This part seals a robot's vacuum gripper onto food trays and cartons. It hangs on a metal fitting and is renewed by hand. Heights are measured downward from the fitting's collar face.

- Fitting: root tapers from 13 mm at 0 to 11 mm at 2.5; 11 mm stem to 7.5; 13.5 mm barb from 7.5 to 10, with an 8 mm air passage.
- A stiff closed ring round the neck, from 2.5 to 5: bore 17 mm, outside 19.6 mm, bore edges rounded 0.7 mm.
- Goods: flat landing area 46 mm across. Free, the cup may reach down to 16. The barb must never touch the goods.
- Hold 60 N level and 30 N sideways at 90 kPa of vacuum.
- Give 2 mm in height and 5° of tilt, then spring back.
- Support thin lids.
- Food contact, -20 to +75 °C, daily washing.
- 5,000 a year.

Food contact, cold goods and a springy return point to silicone, here at 60 Shore A. It is compression moulded, with the parting at the lip's outer edge to keep flash off the sealing face.

The lip seals at 41.8 mm: 1,372 mm² × 0.09 MPa = 123 N, about twice the 60 N asked. Its edge is 0.5 mm thick to follow the goods, while the cone above thickens to about 4.4 mm to resist being drawn inward.

Eight cleats end 1.6 mm above the lip. With the rubber's give they stop the stroke near 2 mm and support lids. Eight shallow channels spread the vacuum under the flattened skirt for grip in shear.

The neck's 10.5 mm hole seals on the 11 mm stem. At 7.2 mm long, the neck is 0.3 mm shorter than the stem, so it can close behind the barb. A 20.4 mm bead keeps the ring in its groove.

CAD program (CadQuery, mm):

```python
"""Cup. Silicone of 60 Shore A, as moulded. Origin: the middle of the lip's plane.

Z points up to the fitting, whose collar face lies at Z = 13; the brief measures down from there.
"""

import math

import cadquery as cq

STROKE = 2
LIP_D, LIP_EDGE_Z = 42.3, 0.4
STEP_FOOT_D, STEP_FOOT_Z = 34.2, 2.9
STEP_TOP_D, STEP_TOP_Z = 32.6, 3.9
CONE_TOP_D, CONE_TOP_Z = 24, 6.6
SHOULDER_D, SHOULDER_Z = 23.5, 8
BEAD_D, CUP_H = 20.4, 13
CONE_BLEND_R, RUBBER_EDGE_R = 0.6, 0.3
SEAL_LINE_D = 41.8  # where the lip first meets the work
ROOF_D, ROOF_Z = 18, 3  # a thick cone keeps the lip from being drawn inward under load
CLEATS, CLEAT_W, CLEAT_EDGE_R = 8, 2, 0.5
CLEAT_INNER_D, CLEAT_OUTER_D = 16, 32  # the outer ends run out in the cone
CLEAT_GIVE = 0.4  # the share of the stroke that cleats, neck and the fitted lip's droop add
CHANNEL_INNER_D, CHANNEL_OUTER_D = 22, 36  # a sealing band of 2.5 stays outside
CHANNEL_W, CHANNEL_DEPTH = 1, 0.4
NECK_GRIP = 0.5  # the neck's hole is so much smaller than the stem, on which it seals
NECK_PLAY = 0.3  # the neck is so much shorter than the stem, which lets it close behind the barb
POCKET_PLAY = 0.5  # round the barb
RING_H = 2.5
RING_BORE, RING_BORE_R = 17, 0.7  # lets the folded bead through, and the barb through the neck
STEM_D, STEM_L = 11, 7.5  # from the collar to the barb's shoulder
TAPER_D, TAPER_L = 13, 2.5  # the stem's root fills the neck's lead-in
BARB_D = 13.5
BEAD_Z = SHOULDER_Z + RING_H
CLEAT_Z = STROKE - CLEAT_GIVE


def fillet_corners(sketch, radius, *points):
    """Round the sketch's corners at these (radius, z)."""
    for r, z in points:
        sketch.reset().vertices(cq.selectors.NearestToPointSelector((r, z, 0))).fillet(radius)
    sketch.reset()


def under_skirt(diameter):
    """The point of the skirt's underside at this diameter, as (radius, z)."""
    return diameter / 2, ROOF_Z * (SEAL_LINE_D - diameter) / (SEAL_LINE_D - ROOF_D)


def air_channel():
    """What one channel takes out of the skirt's underside, along +X."""
    (r1, z1), (r2, z2) = under_skirt(CHANNEL_INNER_D), under_skirt(CHANNEL_OUTER_D)
    length = math.hypot(r2 - r1, z2 - z1) + 2 * CHANNEL_DEPTH
    slope = math.degrees(math.atan2(z2 - z1, r2 - r1))
    return (
        cq.Workplane("XZ", origin=(0, CHANNEL_W / 2, 0))
        .center((r1 + r2) / 2, (z1 + z2) / 2)
        .slot2D(length, 2 * CHANNEL_DEPTH, slope)
        .extrude(CHANNEL_W)
        .faces("|Y").edges().fillet(RUBBER_EDGE_R)
    )


channel = air_channel()
pocket_r, pocket_z = (BARB_D + POCKET_PLAY) / 2, CUP_H - STEM_L + NECK_PLAY
hole_r = (STEM_D - NECK_GRIP) / 2
cone_top, shoulder = (CONE_TOP_D / 2, CONE_TOP_Z), (SHOULDER_D / 2, SHOULDER_Z)
ring_seat = [(RING_BORE / 2, SHOULDER_Z), (RING_BORE / 2, BEAD_Z)]
bead = [(BEAD_D / 2, BEAD_Z), (BEAD_D / 2, CUP_H)]
mouth = ((TAPER_D - NECK_GRIP) / 2, CUP_H)
pocket = [(hole_r, pocket_z), (pocket_r, pocket_z), (pocket_r, ROOF_Z)]

# Cleats end the stroke, and the gaps between them lead the vacuum outward
cleats = (
    cq.Workplane("XY", origin=(0, 0, CLEAT_Z))
    .polarArray((CLEAT_INNER_D + CLEAT_OUTER_D) / 4, 0, 360, CLEATS)
    .slot2D((CLEAT_OUTER_D - CLEAT_INNER_D) / 2, CLEAT_W)
    .extrude(ROOF_Z - CLEAT_Z)
    .faces("<Z").edges().fillet(CLEAT_EDGE_R)
)

# Thin lip, step, thick cone and grooved neck; then down the neck's hole and out along the chamber
section = cq.Sketch().polygon([
    (SEAL_LINE_D / 2, 0), (LIP_D / 2, LIP_EDGE_Z),
    (STEP_FOOT_D / 2, STEP_FOOT_Z), (STEP_TOP_D / 2, STEP_TOP_Z),
    cone_top, shoulder, *ring_seat, *bead,
    mouth, (hole_r, CUP_H - TAPER_L), *pocket, (ROOF_D / 2, ROOF_Z),
    (SEAL_LINE_D / 2, 0),
])
fillet_corners(section, CONE_BLEND_R, cone_top)
fillet_corners(section, RING_BORE_R, *ring_seat)
fillet_corners(section, RUBBER_EDGE_R, shoulder, *bead, mouth, *pocket)
cup = (
    cq.Workplane("XZ")
    .placeSketch(section)
    .revolve(360, (0, 0, 0), (0, 1, 0))
    .union(cleats)
)

# Channels carry the vacuum on under the flattened skirt, so that all of it grips in shear
for i in range(CLEATS):
    cup = cup.cut(channel.rotate((0, 0, 0), (0, 0, 1), (i + 0.5) * 360 / CLEATS))

result = cup
```
